We need a lid for a service opening in the side of a robot's iron frame. Fitters reach through it to tighten cable ties, then close it for good unless the harness is replaced.

The opening is a 48 mm round bore in a flat, machined face 72 mm across. The ring of iron between them is solid and can be drilled. A flat rubber gasket with the same inside and outside diameters lies on the face and is 1.6 mm thick once squeezed.

No load acts on the lid beyond the gasket's pressure. Coolant is sprayed at it, and the joint must reach IP67. Nothing should stick out to catch a sleeve or hose. One per robot, 2,000 robots a year.

Everything about the opening is round, so the lid is turned from 6061-T6 bar and then drilled. Aluminium is strong enough, as only the gasket pushes on it.

The rim is 72 mm across, to cover the gasket fully, and 8 mm thick. A 47 mm spigot, 3 mm long, passes through the gasket and enters the bore by 1.4 mm. It holds the lid to within 0.5 mm of centre. The screw holes allow only 0.25 mm, so the fitter may have to nudge the lid to start the first screws.

Four M4 screws stand on a 60 mm circle, in the middle of the 12 mm iron ring. Their heads sink into 4 mm counterbores, so nothing stands proud, and 4 mm of metal stays under each head.

The outer face has a recess 44 mm across and 5 mm deep. The floor there is still 6 mm thick, spigot included, and has no hole through it.

CAD program (build123d, mm):

```python
"""Spout cap, the lid of the service opening. z = 0 is the rim's underside, which lies on the gasket; +z points out of the frame."""

import math
from collections import namedtuple
from build123d import *

LEAD_IN = 0.5
MARK_D, MARK_DEPTH = 3, 0.8  # spot-drilled marks; this lid has none
EDGE_BREAK = 0.3  # at the mouth of such a mark
PITCH = {3: 0.5, 4: 0.7, 5: 0.8, 6: 1, 8: 1.25, 10: 1, 12: 1, 20: 1.5}
TAP_DRILL = {3: 2.5, 4: 3.3, 5: 4.2, 6: 5, 8: 6.8, 10: 9, 12: 11, 20: 18.5}
CLEAR = {3: 3.4, 4: 4.5, 5: 5.5, 6: 6.6, 8: 9, 16: 18}
ADD = Mode.ADD
CUT = Mode.SUBTRACT


def spot(axis, u, v, w):
    """The point at w along an axis and (u, v) across it: x has (y, z), y has (x, z), z has (x, y)."""
    return Vector({"x": (w, u, v), "y": (u, w, v), "z": (u, v, w)}[axis[-1]])


def sense(side):
    return -1 if side[0] == "-" else 1


def polar(radius, angle, about=(0, 0)):
    return about[0] + radius * math.cos(math.radians(angle)), about[1] + radius * math.sin(math.radians(angle))


def bolt_circle(d, count, start=0, about=(0, 0)):
    return [polar(d / 2, start + 360 * k / count, about) for k in range(count)]


def rect(u0, u1, v0, v1, r=0):
    return [(u0, v0, r), (u1, v0, r), (u1, v1, r), (u0, v1, r)]


def rounded_face(points, radii):
    """A flat face through corner points, each rounded by its radius."""
    stations = []
    for k, (p, r) in enumerate(zip(points, radii)):
        back, on = (points[k - 1] - p).normalized(), (points[(k + 1) % len(points)] - p).normalized()
        half = math.radians(back.get_angle(on)) / 2
        stations.append([p + back * (r / math.tan(half)), p + (back + on).normalized() * (r / math.sin(half) - r), p + on * (r / math.tan(half))] if r else [p])
    edges = []
    for here, there in zip(stations, stations[1:] + stations[:1]):
        if len(here) == 3:
            edges.append(Edge.make_three_point_arc(*here))
        if (there[0] - here[-1]).length > 1e-6:
            edges.append(Edge.make_line(here[-1], there[0]))
    return Face(Wire(edges))


def outline(axis, w, corners):
    """A sketch across an axis, from corners (u, v) or (u, v, radius)."""
    return rounded_face([spot(axis, c[0], c[1], w) for c in corners], [c[2] if len(c) > 2 else 0 for c in corners])


def pad(axis, corners, a, b, mode=ADD):
    """Extrudes an outline from a to b."""
    return extrude(outline(axis, min(a, b), corners), abs(b - a), dir=spot(axis, 0, 0, 1), mode=mode)


def turned(axis, profile, at=(0, 0), mode=ADD):
    """Revolves (diameter, w) or (diameter, w, radius) corners."""
    half = rounded_face([spot(axis, at[0] + c[0] / 2, at[1], c[1]) for c in profile], [c[2] if len(c) > 2 else 0 for c in profile])
    return revolve(half, Axis(spot(axis, *at, 0), spot(axis, 0, 0, 1)), mode=mode)


def stepped(start, outside, inside=(), edge=LEAD_IN):
    """The profile of a shaft or hub from (diameter, up to) steps, with a lead-in at each end of shaft and bore."""
    def side(steps, inward):
        corners, w = [], start
        for d, to in steps:
            corners, w = corners + [(d, w), (d, to)], to
        (d0, w0), (d1, w1) = corners[0], corners[-1]
        first = [(d0 - 2 * edge * inward, w0), (d0, w0 + edge)] if d0 and edge else [(d0, w0)]
        last = [(d1, w1 - edge), (d1 - 2 * edge * inward, w1)] if d1 and edge else [(d1, w1)]
        return first + corners[1:-1] + last
    return side(outside, 1) + side(inside or [(0, outside[-1][1])], -1)[::-1]


Cut = namedtuple("Cut", "kind side at d top floor")


def sunk(side, at, d, top, floor):
    """A flat-bottomed recess or counterbore."""
    return Cut("recess", side, at, d, top, floor)


def drilled(side, at, d, top, floor):
    return Cut("hole", side, at, d, top, floor)


def machine(cuts):
    """Cuts a table of seats, holes and threads into the part being built."""
    tools = []
    for kind, side, at, d, top, floor in cuts:
        if kind == "slot":
            (u0, u1), (v0, v1) = map(sorted, zip(*at))
            tools.append(pad(side, rect(u0 - d / 2, u1 + d / 2, v0 - d / 2, v1 + d / 2, d / 2), top, floor, Mode.PRIVATE))
            continue
        up = sense(side)
        wall = [(d, top), (d, floor)]
        if kind in ("seat", "dowel"):
            wall = [(d + 2 * LEAD_IN, top), (d, top - up * LEAD_IN), (d, floor)]
        if kind == "dowel":
            wall += [(d - 0.25, floor), (d - 0.25, floor - up)]
        if kind == "thread":
            wall += [(TAP_DRILL[d], floor), (TAP_DRILL[d], floor - up * 2 * PITCH[d])]
        tools += [turned(side, [(0, top), *wall, (0, wall[-1][1])], p, Mode.PRIVATE) for p in at]
    add(tools, mode=CUT)


def mark(mouths):
    """Spot-drills zero marks and breaks their mouths."""
    dot = turned("z", [(0, 0.5), (MARK_D + 2 * EDGE_BREAK + 1, 0.5), (MARK_D, -EDGE_BREAK), (MARK_D, -MARK_DEPTH), (0, -MARK_DEPTH - 0.3 * MARK_D)], mode=Mode.PRIVATE)
    add([dot.moved(mouth.location) for mouth in mouths], mode=CUT)


SPOUT_D = 72
SPOUT_HOLES = bolt_circle(60, 4, 45)


def tip(gear):
    return gear.module * (gear.teeth + 2 + 2 * gear.shift)


def half_tooth(gear, r):
    """Half the angle that an involute tooth takes up at a radius."""
    m, z, shift, backlash = gear
    pressure = math.radians(20)
    at_r = math.acos(min(1, m * z / 2 * math.cos(pressure) / r))
    thickness = m * (math.pi / 2 + 2 * shift * math.tan(pressure)) - backlash
    return math.degrees(thickness / (m * z) + math.tan(pressure) - pressure - math.tan(at_r) + at_r)


def cut_teeth(gear, a, b):
    """Cuts spur teeth into a turned blank, the first on +x."""
    top, root = tip(gear) / 2 + 0.05, tip(gear) / 2 - 2.25 * gear.module
    foot = max(root, gear.module * gear.teeth / 2 * math.cos(math.radians(20)))
    edges, pitch = [], 360 / gear.teeth
    for k in range(gear.teeth):
        rise, fall, following = ([Vector(polar(r, n * pitch + s * half_tooth(gear, r))) for r in (root, foot, (foot + top) / 2, top)] for n, s in ((k, -1), (k, 1), (k + 1, -1)))
        edges += [Edge.make_three_point_arc(*rise[1:]), Edge.make_line(rise[3], fall[3]), Edge.make_three_point_arc(*fall[:0:-1]), Edge.make_line(fall[0], following[0])]
        if foot > root:
            edges += [Edge.make_line(rise[0], rise[1]), Edge.make_line(fall[1], fall[0])]
    gaps = Face(Wire.make_circle(top + 2), [Wire(edges)]).moved(Pos(0, 0, a))
    extrude(gaps, b - a, dir=(0, 0, 1), mode=CUT)


Round = namedtuple("Round", "profile teeth cuts marks", defaults=[None, [], []])
SPOUT_CAP = Round(stepped(-3, [(47, 0), (SPOUT_D, 8)], [(0, 3), (44, 8)]), None, [sunk("+z", SPOUT_HOLES, 8, 8, 4), drilled("+z", SPOUT_HOLES, CLEAR[4], 4, -1)])
piece = SPOUT_CAP

with BuildPart() as part:
    turned("z", piece.profile)
    if piece.teeth:
        cut_teeth(*piece.teeth)
    if piece.cuts:
        machine(piece.cuts)
    if piece.marks:
        mark(piece.marks)

result = part.part
```
